Two moving steel levers in a tape feeder each need an anchor for the open hook of a tension spring. One lever is 1.5 mm thick, and its spring has 0.8 mm wire and pulls with up to 32 N. The other is 2 mm thick, with 0.4 mm wire and a much lighter pull. Both have a plain 2.00 mm hole.

The hook must lie close to the lever's face and must not slip off while the lever swings. Behind the levers there is almost no room, so nothing may project there; in front, 2.1 mm is free. One design should serve both places, 8,000 pieces a year in all.

The heavier spring and the thinner lever set the sizes. The seat is 1.5 mm long, so it ends flush with the back of the thin lever and stays inside the thick one. It is knurled to 2.08 mm and presses into the 2.00 mm hole.

A groove 1 mm wide and 1.4 mm across follows directly at the lever's face. It takes the 0.8 mm wire with little side play and keeps the lever arm short. At worst the wire's centre lies 0.6 mm out: 32 N x 0.6 mm on the 1.4 mm neck gives about 70 MPa, comfortable for 303 stainless.

The 3 mm head overhangs the neck by 0.8 mm, a full wire thickness, so the hook cannot ride over it. Groove and head together stand 1.8 mm out, within the 2.1 mm. The stud is turned complete in one set-up.

CAD program (FreeCAD, mm):

```python
"""Spring stud."""

import FreeCAD as App
import Part
from FreeCAD import Vector


KNURL_PRESS = 0.08
STUD_D, STUD_HEAD_D, STUD_GROOVE_D, STUD_GROOVE_AT = 2, 3, 1.4, 2  # the stud that a spring's moving end hooks on
POST_GROOVE_W, POST_HEAD_T = 1, 0.8


def profile(outline):
    corners = [Vector(x, 0, z) for x, z in outline]
    return Part.Face(Part.makePolygon(corners + corners[:1]))


def turning(section):
    """A section of (radius, z) corners revolved about z."""
    return profile(section).revolve(Vector(0, 0, 0), Vector(0, 0, 1), 360)


d = STUD_D + KNURL_PRESS
head_d = STUD_HEAD_D
groove_d = STUD_GROOVE_D
groove_at = STUD_GROOVE_AT

r, head, neck = d / 2, head_d / 2, groove_d / 2
shank, under = groove_at - POST_GROOVE_W / 2, groove_at + POST_GROOVE_W / 2
top = under + POST_HEAD_T

result = turning([(0, 0), (r - 0.1, 0), (r, 0.2), (r, shank), (neck, shank), (neck, under), (head, under), (head, top - 0.2), (head - 0.2, top), (0, top)])
Part.show(result)
```
